In the nose of an underwater robot stands a 230 g camera, an upright cylinder of 54 mm diameter, and it needs a mount that, with the shell off, lets it be swapped by loosening one screw. Use the camera's axis and the deck's top as datums, with y aft. The camera's underside is 10 mm above the deck. Its cable, 4 mm thick, leaves straight aft at 17 mm, and its window faces forward with the lower edge at 47 mm.

Two M4 screws come up through the deck at (−31, 8) and (−26, 19). The shell around leaves a niche 72 mm wide, with its back wall at y = 39. Sea water, two a year.

The window and the cable set the height of the grip. A ring from 25 to 44 mm above the deck passes over the cable and stays below the window. It is bored 54.1 mm, a slip fit on the camera, with a wall of about 3.5 mm.

The deck's screws are both to one side, so the ring stands on a single post there, 8.8 mm wide and drawn out along the line of the two screws. Each has 9 mm of thread. The post's outer side reaches 35.4 mm from the axis, just inside the niche's 36.

At the back the ring thickens to a boss about 7 mm deep, which gives one M4 set screw enough thread to press the camera against the front of the bore. The boss ends at y = 34, clear of the back wall; the screw is reached with the shell off. Post and ring are milled from one block of 6061-T6, which needs no weld, and anodised.

So that the camera can be swapped by that one screw, the ring has a slot 5 mm wide through its front, over its full height. In a closed ring the cable, which leaves the camera's side below it, would catch after 6 mm of lift. With the screw loose and the cable's far end unplugged, the camera is turned half round, away from the post, and lifts out with its cable in the slot. It bears on the slot's two edges, and each side of the ring carries half the screw's force. At 0.2 N m, about 250 N, that is 125 N at 29 mm on a section of 19 x 3.45 mm, or 96 MPa, where 6061-T6 yields at about 275. The screw must be kept to that torque: from about 0.57 N m, which a hex key easily gives, the slotted ring would stay bent open.

The model, in build123d:

```python
"""Camera clamp. A ring round the nose camera, on a post at its -x side."""

import math
from collections import namedtuple
from build123d import *

CAMERA_D = 54
CAMERA_POST = [(-31, 8), (-26, 19)]
PITCH = {3: 0.5, 4: 0.7, 5: 0.8, 6: 1, 10: 1.5, 12: 1, 20: 2.5}
Y = Vector(0, 1, 0)
Z = Vector(0, 0, 1)
Bore = namedtuple("Bore", "at along d depth tap tap_depth sink ream blind", defaults=(0, 0, 0, False, False))


def tapped(at, along, m, depth, blind=True):
    return Bore(Vector(at), Vector(along), round(m - PITCH[m], 1), depth + 2 * PITCH[m] * blind, m, depth, blind=blind)


def pilot(h):
    """The drill's diameter: under size where a reamer follows."""
    return h.d if not h.ream else round(h.d - (0.2 if h.d <= 6 else 0.3 if h.d <= 13 else 0.5), 1)


def drill(holes):
    """Takes the holes out of the part that is being built; threads stand at their major diameter."""
    cuts = []
    for h in holes:
        r, mouth = pilot(h) / 2, (h.tap or h.d) / 2
        side = [(h.sink / 2, -1), (h.sink / 2, 0), (mouth, h.sink / 2 - mouth)] if h.sink else [(mouth, -0.01)]
        side += [(mouth, h.tap_depth), (r, h.tap_depth)] * bool(h.blind and h.tap)
        side += [(mouth, h.depth)] * (h.blind and h.ream)
        side += [(r, h.depth), (0, h.depth + 0.6 * r)] if h.blind else [(mouth, h.depth), (0, h.depth)]
        section = Face(Wire.make_polygon([(a, 0, b) for a, b in [(0, side[0][1]), *side]]))
        cuts.append(Plane(h.at, z_dir=h.along) * Solid.revolve(section, 360, Axis.Z))
    add(cuts, mode=Mode.SUBTRACT)


CLAMP_RING, CLAMP_H = 25, 44
CABLE_SLOT = 5  # lets the camera's 4 mm cable up through the ring's front
CAMERA_CLAMP_HOLES = [*[tapped((*p, 0), Z, 4, 9) for p in CAMERA_POST],
                      tapped((0, CAMERA_D / 2 + 7, CLAMP_H - 9), -Y, 4, 8, False)]

post = Face(Wire.make_polygon([(*p, 0) for p in CAMERA_POST], close=False).offset_2d(4.4))
with BuildPart() as piece:
    with BuildSketch(Plane.XY.offset(CLAMP_RING)) as sketch:
        Circle(CAMERA_D / 2 + 3.5)
        add(post)
        with Locations((0, CAMERA_D / 2 - 5)):
            Circle(12)
        fillet([v for v in sketch.vertices() if abs(math.hypot(v.X, v.Y) - CAMERA_D / 2 - 3.5) < 0.01 and v.X < 15], 6)
        Circle(CAMERA_D / 2 + 0.05, mode=Mode.SUBTRACT)
        with Locations((0, -CAMERA_D / 2)):
            Rectangle(CABLE_SLOT, 10, mode=Mode.SUBTRACT)
    extrude(amount=CLAMP_H - CLAMP_RING)
    extrude(post, CLAMP_RING, dir=Z)
    drill(CAMERA_CLAMP_HOLES)

result = piece.part
```
